- The right-hand of two uprights on a sliding carriage. Between them they carry the main pivot pin of a robot arm, and this one also fixes the pin sideways.
- Datum: the pin's axis and the arm's middle plane.
- Below: the carriage's steel plate, its top 100 mm under the axis, reaching 105 mm each way along the travel.
- On the plate, just outside this post: four of the carriage's M8 screws on 13.5 mm washers, 200 mm from the middle plane, 32 and 72 mm each way from the axis.
- The pin sits in a flanged steel boss with a shank of 84.98 mm. The boss slides in from outside. Its 118 mm flange seats 191 mm from the middle plane, on three M8 screws on a 102 mm circle, one straight above the axis.
- Load on this post: about 11.5 kN down and 9.5 kN along the travel, reversing.
- The bore must line up with the other upright's.
- 300 a year.

I cut this post by laser from 25 mm S235 and weld it to the carriage. The bore, spot face and threads are machined afterwards, in one line with the other post, because welding would pull them out of line.

The shape is a 62 mm radius round the pin that runs down to a foot 164 mm long. The bore leaves 19.5 mm of steel on each side, about 940 mm² in all, so 11.5 kN gives 12 N/mm². The push along the travel bends the foot with 0.95 kN m, or 8.5 N/mm².

The foot has no room for a fillet weld on its outer side. That face lies 192 mm from the middle plane, and the washers of the carriage's screws begin at 193.25 mm, so only 1.25 mm is free. The foot's outer edge therefore has a 10 mm bevel at 45°, cut before welding, and the weld in it is ground flush with the face. The inner side takes a plain fillet.

A 120 mm spot face, 1 mm deep, gives the boss's flange a true seat, and this sets the pin's sideways place. The 24 mm left behind it takes the M8 threads. Two 8.5 mm holes near the foot hold the welded carriage on its fixture. They are drilled, because a laser doesn't cut so small a hole cleanly through 25 mm.

The model, in CadQuery:

```python
"""Pin post. The right post; its boss is screwed to a spot face, and places the pin sideways.

The origin is on the pin's axis; y points up, and z outward from the post's inner face, 167 mm from the arm's middle plane."""

import math
import cadquery as cq

D_TRACK = 730
SEAT = 1                                    # depth of a seat that is milled in a finished weldment
TUBE = 80
BEAM_Z = 528
GUIDE_H = 45
GUIDE_TOP = TUBE / 2 - SEAT + GUIDE_H
STRIP = 2
FIXTURE_HOLE = 8.5
POST_FIXTURE = [(-45, -78), (45, -78)]
REACH = dict(plate_t=20)
LEAD_IN = 1
BOSS_D = 85
BOSS_FLANGE = 118
BOSS_PCD = 102
PIN_POST_T = 25
PIN_POST_R = 62
PIN_POST_BEVEL = 10                         # for the foot's outer weld, which is ground flush to clear the carriage screws' washers


def polar(r, angle):
    return r * math.cos(math.radians(angle)), r * math.sin(math.radians(angle))


PIN_POST_FOOT = BEAM_Z + GUIDE_TOP - STRIP + REACH["plate_t"] - D_TRACK

# the post's sides run from the foot's corners, tangent to the round head
foot_x = PIN_POST_R + 20
tangent_angle = math.degrees(math.atan2(PIN_POST_FOOT, foot_x) + math.acos(PIN_POST_R / math.hypot(foot_x, PIN_POST_FOOT)))
tangent_x, tangent_y = polar(PIN_POST_R, tangent_angle)

post = (
    cq.Workplane("XY")
    .moveTo(-foot_x, PIN_POST_FOOT)
    .lineTo(foot_x, PIN_POST_FOOT)
    .lineTo(tangent_x, tangent_y)
    .threePointArc((0, PIN_POST_R), (-tangent_x, tangent_y))
    .close()
    .extrude(PIN_POST_T)
)
post = post.edges("|X").edges(">Z").chamfer(PIN_POST_BEVEL)  # the foot's outer edge

# spot face and bore for the boss, with a lead-in chamfer
post = post.faces(">Z").workplane(origin=(0, 0, 0)).cboreHole(BOSS_D, BOSS_FLANGE + 2, SEAT)
post = post.edges(cq.selectors.RadiusNthSelector(0)).edges(">Z").chamfer(LEAD_IN)

post = (
    post.faces(">Z").workplane(origin=(0, 0, 0))
    .polarArray(BOSS_PCD / 2, 90, 360, 3)
    .hole(8)
)
post = (
    post.faces(">Z").workplane(origin=(0, 0, 0))
    .pushPoints(POST_FIXTURE)
    .hole(FIXTURE_HOLE)
)

result = post
```
